Design the iron core for the three-phase winding of a flat robot-joint motor. The rotor runs round its outside. Heights count from the front end of the magnets.
- Rotor: 42 magnets, 16 mm long, with inner faces 40.4 mm from the axis. Air gap: 0.3 to 0.5 mm.
- Support: a round aluminium seat of 59.96 mm, from 0 to 16, with a 62 mm shoulder at 0. The core is bonded on.
- Winding: one coil on each tooth, of 0.55 mm enamelled wire laid in from outside. Coil heads need 2.5 mm at each end.
- Room for core and coils: from -3.5 to 19.2.
- Torque: 2 N m rated, 6.2 N m for short peaks. Cogging steps should be small, because a person pushes the joint by hand.
- The field alternates at 462 Hz at 1,320 rpm.
- Dry air, no fan. 1,500 cores a year.

At 462 Hz eddy currents would heat thick sheets, so the core is stamped from 0.2 mm NO20, stacked and bonded to 16 mm, the length of the magnets. An epoxy coat keeps the wire off the sheet edges. The bore and the outside are masked and stay bare: 0.1 mm of coat would close the bore to 59.8 mm, too small for the seat, and the air gap to 0.3 mm.

It has 36 teeth, a number that three phases share evenly. Against 42 magnets their pull repeats 252 times a turn, which keeps the cogging steps small.

The outside is 80 mm, for an air gap of 0.4 mm. The teeth are 2.4 mm wide and the slots 7.5 mm deep. The field of each tooth splits two ways in the inner rim, so 1.5 mm is enough there. Slot mouths of 1.8 mm let the 0.55 mm wire in, even with 0.1 mm of coating on each side.

The 60 mm bore leaves 0.04 mm for adhesive. At peak the bond sees 6,170/30 = 206 N on 3,016 mm², or 0.07 MPa, so the bore needs no key.

The part in build123d (millimetres):

```python
"""Stator."""

from build123d import *

STATOR_BORE = 60
STATOR_D = 80
STATOR_H = 16
SLOTS = 36
SLOT_ROOT_D = 63
SLOT_TIP_D = 78
TOOTH_W = 2.4
SLOT_MOUTH = 1.8


def ring_face(bore, outside):
    with BuildSketch() as ring:
        Circle(outside / 2)
        Circle(bore / 2, mode=Mode.SUBTRACT)
    return ring.sketch


def stator_face():
    with BuildSketch() as sheet:
        Circle(STATOR_D / 2)
        Circle(SLOT_TIP_D / 2, mode=Mode.SUBTRACT)
        with PolarLocations(STATOR_D / 2, SLOTS, 180 / SLOTS):
            Rectangle(4, SLOT_MOUTH, mode=Mode.SUBTRACT)
        with PolarLocations((SLOT_ROOT_D + SLOT_TIP_D) / 4, SLOTS):
            Rectangle((SLOT_TIP_D - SLOT_ROOT_D) / 2 + 1, TOOTH_W)
        add(ring_face(STATOR_BORE, SLOT_ROOT_D))
    return sheet.sketch


with BuildPart() as stator:
    extrude(stator_face(), STATOR_H)

result = stator.part
```
